- Runs inside a lamp's tubular arm and passes a spring's push to a wire stay outside.
- Datum: the arm's axis. Bore 10.4 mm, with a slot 5 mm wide along one side.
- A compression spring, Ø9.5 outside, pushes on one end with 67 to 100 N.
- The stay's eye is held by a shoulder screw through the slot: shoulder Ø4 × 5.3, thread M3 × 2.8, underside of the head 9.8 mm from the axis. The stay pulls 8.1 mm off the axis.
- A nylon sleeve with the lamp's leads, Ø4, lies along the arm 0.7 mm off the axis, on the side away from the slot. It must pass freely, and the screw must not touch it.
- Travel: 26 mm, by hand, several times a day; no greasing after assembly.
- 50,000 a year.

Oil held in the metal answers the demand for no greasing, so the slider is pressed and sintered from steel, then soaked. Pressing along its length asks for one section throughout; only the M3 hole is added afterwards.

- It is Ø10 in the 10.4 mm bore.
- The stay pulls 8.1 mm off the axis, so at 100 N it tilts the slider with 810 N mm. A length of 20 mm keeps the reaction at each end to about 40 N.
- A flat 4.5 mm from the axis seats the screw's shoulder: 4.5 + 5.3 = 9.8 mm.
- A Ø4.4 hole, 0.7 mm off centre, lets the sleeve through. Its top lies 3.0 mm under the flat. The screw's thread is 2.8 mm long, so it ends 0.2 mm short of the hole.

The model, in CadQuery:

```python
"""Slider."""

import cadquery as cq

STEM_Z = 4
BORE_Z = 3.3
SLIDER_D, SLIDER_L, SLIDER_FLAT, SLIDER_HOLE = 10, 20, 4.5, 4.4


def slider_blank():
    """Runs in the upper arm, along x, with the leads' sleeve passing through it."""
    flat = (
        cq.Workplane("XY", origin=(0, 0, SLIDER_FLAT))
        .box(SLIDER_L, SLIDER_D, SLIDER_D, centered=(True, True, False))
    )
    return (
        cq.Workplane("YZ", origin=(-SLIDER_L / 2, 0, 0))
        .circle(SLIDER_D / 2)
        .moveTo(0, BORE_Z - STEM_Z)
        .circle(SLIDER_HOLE / 2)
        .extrude(SLIDER_L)
        .cut(flat)
    )


slider = slider_blank().cut(cq.Workplane("XY").circle(1.5).extrude(SLIDER_FLAT))  # M3

result = slider
```
